- Holds a small gearmotor down on its seat; the same part serves three places in a floor robot.
- The motor lies on a plate, 12 mm wide, 10 mm high and 24 mm long. Where it is held, its top is flat over only 6.6 mm. Low ribs beside it stop it from sliding.
- Datum: the motor's centre line, at the level of its top, 18.5 mm behind its front face. Two posts stand at ±9 mm, level with the motor's top, with 1.7 mm pilot holes for 2.2 mm tapping screws (heads 4.2 mm).
- Worst load: 0.4 N m at stall tries to roll the motor out of its seat. In one of the three places the motor drives an upright rack through a gear of 10 mm pitch radius, 4 mm ahead of its front face, so the same stall also lifts its nose with 40 N.
- Warm, sometimes damp.
- Three per robot, 900,000 a year.

At stall the motor tries to roll over its lower edge, 6 mm off centre, and lifts the far edge of its top flat, 3.3 mm off centre: 0.4 N m / 9.3 mm = 43 N. That acts 5.7 mm from a screw, on a bar spanning 18 mm, and bends it with 168 N mm. A flat bar 9 mm wide and 2 mm thick then sees 28 MPa, well below what glass-filled nylon takes.

The upright rack is harder on it. There the motor tips up over its tail: the 40 N act 28 mm ahead of the tail, and the bar's front edge holds the motor 10 mm ahead of it, with 40 N x 28 / 10 = 112 N. Again 3.3 mm off centre, that bends the bar with 436 N mm, or 73 MPa. The pull at its edge also twists it with 33 MPa of shear, which makes about 93 MPa together. Damp glass-filled nylon takes about 100 MPa, and less when warm, so a nylon bar has nothing in hand. I therefore make the bar of 2 mm stainless steel 304, which yields only above 200 MPa, over twice what it sees here.

The posts are level with the motor, so the bar lies flat on all three. It blocks lifting rather than squeezing the motor, and needs no shape of its own. I make it 25 mm long with 3 mm corners and two 2.5 mm clearance holes, which leave 2.25 mm of material at each end.

A moulded nylon bar would need no deburring, but it is too weak for the rack. At 900,000 a year, a progressive die stamps the bar from strip; in stainless steel it needs deburring but no plating. It is the same both ways up and both ways round, so it can't be fitted wrongly.

The part in build123d (millimetres):

```python
"""Motor clamp, stamped from 2 mm stainless steel 304."""

import math
from build123d import *

DRAFT = 0.6
WALL = 2
CUT = Mode.SUBTRACT
SIDES = (1, -1)
ORIGIN = [(0, 0)]
SMALL = dict(boss=4.8, pilot=1.7, clear=2.5, depth=6)  # tapping screw 2.2
CLAMP_X = 9


def pads(points, w, h, r=0):
    """Equal rectangles about the points."""
    with BuildSketch() as sketch:
        with Locations(*points):
            RectangleRounded(w, h, r) if r else Rectangle(w, h)
    return sketch.sketch


def discs(points, d):
    with BuildSketch() as sketch:
        with Locations(*points):
            Circle(d / 2)
    return sketch.sketch


def drafted(sketch, z0, z1, angle=DRAFT):
    """The sketch drawn from z0 to z1, narrowing on the way."""
    way, solids = Vector(0, 0, math.copysign(1, z1 - z0)), []
    for face in sketch.faces():
        with BuildPart() as part:
            extrude(Pos(0, 0, z0) * face, abs(z1 - z0), dir=way)
            if angle:
                flanks = [f for f in part.faces() if f.bounding_box().size.Z > abs(z1 - z0) / 2]
                draft(flanks, Plane((0, 0, z0), z_dir=way), angle)
        solids += part.solids()
    return Part(solids)


def prism(sketch, z0, z1, mode=Mode.ADD, angle=DRAFT):
    add(drafted(sketch, z0, z1, angle), mode=mode)


def straight(sketch, z0, z1, mode=Mode.ADD):
    prism(sketch, z0, z1, mode, 0)


def bore(points, d, z0, z1):
    straight(discs(points, d), z0, z1, CUT)


def both(points):
    return [(s * x, y) for s in SIDES for x, y in points]


with BuildPart() as part:
    straight(pads(ORIGIN, 2 * CLAMP_X + 7, 9, 3), 0, WALL)
    bore(both([(CLAMP_X, 0)]), SMALL["clear"], 0, WALL)

result = part.part
```
